Compound metal snips need a steel frame for the lower handle, which also catches the latch. Coordinates start at the handle pivot, with x toward the butt and y toward this handle's back.

- Turns on a 5.85 mm rivet body between the upper handle's eyes, which are 14.4 mm apart inside.
- Holds a spring coil 9.2 mm long round that rivet; the spring's leg presses outward at about (46, 17).
- A 6 mm thick blade tail swings on a rivet at (28.2, 11.2): 5.08 mm neck, 4.85 mm body, 4 mm tenon. Load 2.0 kN.
- When shut, a latch tab 5.6 mm long in x and 1.2 mm thick in y sits at (40.7, 2.6). It swings in from the butt side and is pulled toward −y with 18 N.
- Closing stops on the upper handle's edge, then at (35, −2.3).
- Opening stops against the upper handle at 34° between the two.
- Hand load 400 N at x = 120, through a grip moulded on behind a line from (61, 0) to (51, 21).
- Quantity: 200,000 a year.

The frame has to enclose a blade tail and a wider spring, yet fit between the upper eyes. I fold it as a U from 2 mm C45 strip, with the outline blanked first, then harden it to 45 HRC and blacken it.

The channel is 6.8 mm wide at the tail. Toward the pivot each wall steps out 1.5 mm, which gives 9.8 mm for the coil and 13.8 mm outside, so 0.3 mm of play remains at each upper eye. Both pivot holes are 6 mm, to turn freely on the rivet. The tail holes are 5 and 4 mm, for the rivet's neck and tenon.

Each wall has a hook that opens toward the butt, with a slot 3.1 mm high and 4.7 mm deep, measured to the beak's rounded tip at x = 42.3. It takes 4.4 mm of the tab's 5.6 mm; the last 1.2 mm stands out past the tip. The beak reaches 1.6 mm beyond the tab's middle, so it still holds the tab. The pull seats the tab against the hook's beak. The beak's back also makes the closing stop, so the stop needs no extra piece. A nose lug makes the opening stop, and barbs on the shank hold the grip.

CAD program (CadQuery, mm):

```python
"""Lower handle."""

from math import cos, degrees, radians, sin, tan
import cadquery as cq

SPREAD = 10  # each handle to the centre line
OPEN = 14
TAIL_PIN = (28.2, 11.2)
PIN_D = 5
PIVOT_D = 6
TENON_STEP = 1
SHEET, CHANNEL, SHANK_CHANNEL, BACK_R = 2, 6.8, 6.2, 3
BACK = [(-14, 23.7, 0), (27, 23.7, 20), (49, 18.3, 25), (88, 18.3, 200), (170, 10.8, 0)]
WAIST_X, SHANK_END = (50, 58), 166
JOGGLE, JOGGLE_ANGLE, JOGGLE_START, JOGGLE_END = 1.5, 25, 10.5, 17.5
RIM = 0.1  # a cut rim stands so far proud; stops and grips allow for it
EYE_R, EYE_ROOT_R, LUG_R = 5.7, 1.5, 10
LUG_ANGLE = 180 - SPREAD - OPEN / 2 - degrees(RIM / LUG_R)  # the lugs of the two noses meet when open
NOSE = [(26.2, 26, 0), (24.6, 19.3, 1.5), (-4, 10.8, 14)]
HOOK_EDGE = [(0, 1, 0), (26, 0.5, 1), (28.5, -1.9, 1.5), (35.5, -2.1, 5), (44.5, 1.3, 0.5), (37.6, 1.3, 1), (37.6, 4.4, 1)]
BARBS = [(92, 4.8, 0.8), (92, 3, 0.8), (124, 3.6, 0.8), (124, 1.8, 0.8)]  # keep the grip from pulling off
SHANK_EDGE = [(61, 4.4, 10), *BARBS, (156, 0.6, 1), (159.5, 8.4, 2), (SHANK_END, 8.2, 0), (SHANK_END, 26, 0)]
WALL = CHANNEL / 2 + SHEET  # outer face of a wall
REACH = WALL + JOGGLE + 1  # clear of the sheet on either side


def prism(corners, plane, half):
    """The solid inside corners (x, y) or (x, y, radius), reaching half to each side of plane.

    Each corner is rounded by its radius, but the first is always sharp.
    """
    points = [cq.Vector(*c[:2]) for c in corners]
    profile = cq.Workplane(plane).workplane(offset=-half).moveTo(points[0].x, points[0].y)
    for before, p, after, corner in zip(points, points[1:], points[2:] + points[:1], corners[1:]):
        if any(corner[2:]):
            back, on = (before - p).normalized(), (after - p).normalized()
            leg = corner[2] / tan(back.getAngle(on) / 2)
            start, end = p + back * leg, p + on * leg
            profile = profile.lineTo(start.x, start.y).tangentArcPoint(end, relative=False)
        else:
            profile = profile.lineTo(p.x, p.y)
    return profile.close().extrude(2 * half)


def mirrored(corners):
    """Corners, followed by their image in the first axis."""
    return [*corners, *((x, -y, *radius) for x, y, *radius in corners[::-1])]


def polar(radius, angle):
    return radius * cos(radians(angle)), radius * sin(radians(angle))


def handle_form(out):
    """What a handle's sheet lies round: its inside (out = 0) or its outside (out = SHEET), before trimming."""
    wide, narrow, nose = CHANNEL / 2 + out, SHANK_CHANNEL / 2 + out, CHANNEL / 2 + JOGGLE + out
    start, end = BACK[0][0], BACK[-1][0]
    side = prism([*((x, y - SHEET + out, r) for x, y, r in BACK), (end, -12), (start, -12)], "XY", nose + 1)

    lag = out * JOGGLE / (JOGGLE_END - JOGGLE_START) / 2
    steps = [(-30, nose), (JOGGLE_START + lag, nose, 3 + out), (JOGGLE_END + lag, wide, 5 - out), (JOGGLE_END + 2, wide)]
    cheeks = prism(mirrored(steps), "XZ", 40).rotate((0, 0, 0), (0, 0, 1), JOGGLE_ANGLE).intersect(side)

    waist = [(start, wide), (WAIST_X[0], wide, 30), (WAIST_X[1], narrow, 30), (end, narrow)]
    return (
        side.intersect(prism(mirrored(waist), "XZ", 40))
        # the long edges of the back
        .edges().filter(lambda e: e.Center().y > 8 and abs(e.Center().z) > 1)
        .fillet(BACK_R + out)
        .union(cheeks)
    )


def handle_side(edge):
    """A handle's outline from the side, with the given inner edge, as a solid."""
    lug = [(*polar(LUG_R, LUG_ANGLE), 0.6), (*polar(EYE_R / 2, LUG_ANGLE), 0)]
    eye = (
        cq.Workplane("XY", origin=(0, 0, -REACH))
        .circle(EYE_R)
        .extrude(2 * REACH)
        .rotate((0, 0, 0), (0, 0, 1), 90)  # puts the seam inside the nose
    )
    return (
        prism([*NOSE, *lug, *edge, *SHANK_EDGE], "XY", REACH)
        .union(eye)
        .edges("|Z")
        .edges(cq.selectors.NearestToPointSelector((EYE_R, 0, 0)))
        .fillet(EYE_ROOT_R)
    )


# A rivet's shoulder bears on the wall with the smaller hole.
pivot_hole = cq.Workplane("XY", origin=(0, 0, -REACH)).circle(PIVOT_D / 2).extrude(2 * REACH)
tail_hole = (
    cq.Workplane("XY")
    .moveTo(*TAIL_PIN).circle(PIN_D / 2).extrude(REACH)
    .moveTo(*TAIL_PIN).circle((PIN_D - TENON_STEP) / 2).extrude(-REACH)
)

result = (
    handle_form(SHEET)
    .cut(handle_form(0))
    .intersect(handle_side(HOOK_EDGE))
    .cut(pivot_hole)
    .cut(tail_hole)
)
```
